I need the upright plate that holds the inner side of two wishbone joints on a tracked vehicle's suspension. Measure x from the kingpin's axis (outward positive) and z from the ground. The plate stands between two horizontal deck plates, with faces at z = 560 and 708, whose inboard edge is at x = -100. A lower M16 bolt passes right through at x = -79.4, z = 590.7. An upper M16 bolt comes from the wishbone's side at x = -81.8, z = 678.0 and has to be held by this part: a damper cup runs only 4 mm from its other face, so nothing may stick out there.

The wishbone eyes push square on its face, with up to 24 kN at the lower bolt and 14 kN the opposite way at the upper. Expect sand and water. We need 96 a year.

The eye's thrust tries to bend this plate between the two decks, so thickness matters most. I take 16 mm S355, laser-cut and welded along both ends. If 24 kN lands on one plate, the moment at the lower weld is 24,000 x 30.7 x (117.3 / 148)² = 463 N m. Over the 68 mm welded edge that is about 160 MPa, against a yield of 355.

With 4 mm behind it there is no room for a nut on the upper bolt. The 16 mm therefore also serves as the nut: the upper hole is threaded M16, one diameter deep, and cut after welding so that heat can't pull it out of line. The lower hole is a plain 16.5 mm.

Between the decks the inboard edge bulges from x = -100 to -110. That leaves 20 mm of steel beside the upper thread instead of 10. The corners of the bulge are rounded by 10 mm.

CAD program (CadQuery, mm):

```python
"""Inner cheek. x outward from the kingpin's axis, y up from the ground (the brief's z); z runs through the thickness, from the plate's middle."""

import math
import cadquery as cq

CLEAR = {3: 3.4, 4: 4.5, 5: 5.5, 6: 6.6, 8: 9, 10: 11, 12: 13.5, 16: 16.5}  # clearance holes
ARM_U, ARM_L, LOWER_Z, UPPER_Z, LOWER_DROOP, UPPER_DROOP = 230, 592, 632, 745, 4, 6.5
CHEEK_IN = 16
LOWER_END = (ARM_U + ARM_L * math.cos(math.radians(LOWER_DROOP)), LOWER_Z - ARM_L * math.sin(math.radians(LOWER_DROOP)))
UPPER_END = (ARM_U + ARM_L * math.cos(math.radians(UPPER_DROOP)), UPPER_Z - ARM_L * math.sin(math.radians(UPPER_DROOP)))
KINGPIN_U = 900
DECK_T = 12
DECK_Z = (554, 714)

t = CHEEK_IN
upper_hole = 16

low, high = DECK_Z[0] + DECK_T / 2, DECK_Z[1] - DECK_T / 2
plate = (
    cq.Workplane("XY")
    .workplane(offset=-t / 2)
    .polyline([(-100, low), (-32, low), (-32, high), (-100, high), (-110, high - 15), (-110, low + 15)])
    .close()
    .moveTo(LOWER_END[0] - KINGPIN_U, LOWER_END[1])
    .circle(CLEAR[16] / 2)
    .moveTo(UPPER_END[0] - KINGPIN_U, UPPER_END[1])
    .circle(upper_hole / 2)
    .extrude(t)
    .edges("|Z")
    .edges("<X")
    .fillet(10)
)

result = plate
```
